We need a conductor from the main contactor to the plus studs of two motor controllers, at 24 V, 250 A continuous and 365 A for seconds. Seen from the front, with the contactor's M8 stud as datum, the M6 plus studs are 72 mm and 267 mm to the right, both 28 mm down. All three seats lie in one plane.

Keep at least 10 mm from other live metal. The minus stud is 182 mm right and 28 mm down; motor studs are 97, 127 and 157 mm right and 88 mm down, and the next one is at 292 mm. All these have 14 mm bosses. Another live bar starts 26 mm below the datum and ends 10 mm to the right of it.

It sits under a hood, in dry air, on a truck that vibrates. 100 a year.

A straight run between the two plus studs would hit the minus stud. The bar therefore drops to 60 mm below the datum, passes between the minus stud and the motor studs, and rises again at the far controller. That leaves 15 mm above and 11 mm below.

Since all seats lie in one plane, the whole path is cut flat from 5 mm copper with no bends. It is 20 mm wide: 100 mm² carries 250 A at 2.5 A/mm². Over some 360 mm of path it then loses about 4 W.

Two cables would need four lugs and would have to be tied away from the minus stud. The bar holds its own distance when the truck shakes. Holes of 9 and 6.6 mm fit the studs with play for their tolerances. Corners are rounded to 4 mm, and tin keeps the contact faces from oxidising.

CAD program (CadQuery, mm):

```python
"""Plus bar. From the second contactor to B+ of both motor controllers; it dips under the B- stud between them.

Drawn from behind: x runs to the left of the front view and y runs up. The contactor's M8 stud is at (82, 818)."""

import cadquery as cq

CLEAR = {3: 3.4, 4: 4.5, 5: 5.5, 6: 6.6, 8: 9, 10: 11, 12: 13.5, 16: 17.5}
CONTROLLERS = [(-240, 775), (-45, 775)]
CONTACTORS = [(138, 800), (82, 800)]
BAR_W = 20
BAR_T = 5
BAR_DROP = 32
CONTACTOR_STUD = 18

POWER_STUDS = [(-55, 15), (55, 15), (-30, -45), (0, -45), (30, -45)]  # B+, B-, U, V, W
FEED_STUD = (CONTACTORS[1][0], CONTACTORS[1][1] + CONTACTOR_STUD)
PLUS_STUDS = [(y - POWER_STUDS[0][0], z + POWER_STUDS[0][1]) for y, z in CONTROLLERS]

(feed, high), (far, z), (near, _), w = FEED_STUD, *PLUS_STUDS, BAR_W / 2
low = z - BAR_DROP
corners = [(feed + w, high - w), (feed + w, high + w), (near - w, high + w), (near - w, low + w), (far + w, low + w), (far + w, z + w), (far - w, z + w), (far - w, low - w),
           (near + w, low - w), (near + w, high - w)]

result = (
    cq.Workplane("XY")
    .polyline(corners)
    .close()
    .extrude(BAR_T)
    .edges("|Z")
    .fillet(4)
    .faces(">Z")
    .workplane(origin=(0, 0, 0))
    .pushPoints([FEED_STUD])
    .hole(CLEAR[8])
    .faces(">Z")
    .workplane(origin=(0, 0, 0))
    .pushPoints(PLUS_STUDS)
    .hole(CLEAR[6])
)
```
